- Holds and seals a round window in the lid of a buffet pot. 4,000 a year.
- Glass: a toughened disc, 160 mm across and 4 mm thick. It must touch no metal.
- Lid: 0.8 mm sheet with a cut opening of 73 mm radius; its underside, the datum, is flat round it.
- Retainer: a ring pulled up from inside the lid. Its flat clamping face stops 7.2 mm below the datum and has the same 73 mm opening. Its wall stands at radius 85.2 mm, with a 2 mm corner at the foot.
- Steam at 100 °C inside, wet cloths outside, food below.
- The lid's cut edge is within reach of fingers.

Glass that must stay clear of metal on both faces and round its edge wants a channel, in one piece so that no half of it can be left out. Silicone stands the steam and is fit for use above food. It is compression moulded, and elastic enough to be stripped off the tongue that forms the channel and stretched over the glass.

With the glass in the middle, 1.6 mm remains on each side. The channel's walls are 1.5 mm, which alone would not seal. Each carries a narrow bead 0.6 mm high, opposite the other at radius 76.5 mm. The 2.1 mm there is squeezed to 1.6, by 24 percent, and the narrow bead keeps the clamping force on the glass low.

The back is 2.5 mm thick and stays clear of the retainer's wall and corner. On top, a 2 mm lip rises inside the lid's opening, flush with its outer face, and covers the cut edge. The clear view is 142 mm.

With that lip alone, the gasket can be fitted upside down: the lip then sits in the retainer's opening, which is the same size, and the lid's cut edge lies bare to fingers. The same lip therefore stands underneath too, 2 mm wide and 0.9 mm high, so that either way up is right.

CAD program (FreeCAD, mm):

```python
"""Gasket. A channel round the glass, drawn unsqueezed. A narrow bead on each face seals; a lip on each face lets either one cover the lid's cut edge.
Height 0 is the middle of the glass, 3.6 mm below the lid's underside; both ways up are alike."""

import FreeCAD as App
import Part
from FreeCAD import Vector

LID_T = 0.8
WINDOW_R, GLASS_R, GLASS_T, GASKET_T, GASKET_BEAD, GASKET_GAP = 73, 80, 4, 1.5, 0.6, 1.6


def outline(*points):
    """A closed section of (radius, height) points."""
    corners = [Vector(r, 0, z) for r, z in points]
    return Part.Face(Part.makePolygon(corners + corners[:1]))


g, lip, back, middle = GLASS_T / 2, WINDOW_R - 2, GLASS_R + 2.5, (WINDOW_R + GLASS_R) / 2
bead = [(middle + x, g + GASKET_T + z) for x, z in ((0.8, 0), (0.3, GASKET_BEAD), (-0.3, GASKET_BEAD), (-0.8, 0))]
gasket = outline(
    (lip, g), (GLASS_R, g), (GLASS_R, -g), (lip, -g),
    (lip, -g - GASKET_GAP - LID_T), (WINDOW_R, -g - GASKET_GAP - LID_T), (WINDOW_R, -g - GASKET_T),
    *[(r, -z) for r, z in bead[::-1]], (back, -g - GASKET_T), (back, g + GASKET_T), *bead,
    (WINDOW_R, g + GASKET_T), (WINDOW_R, g + GASKET_GAP + LID_T), (lip, g + GASKET_GAP + LID_T),
).revolve(Vector(0, 0, 0), Vector(0, 0, 1), 360)

result = gasket
Part.show(result)
```
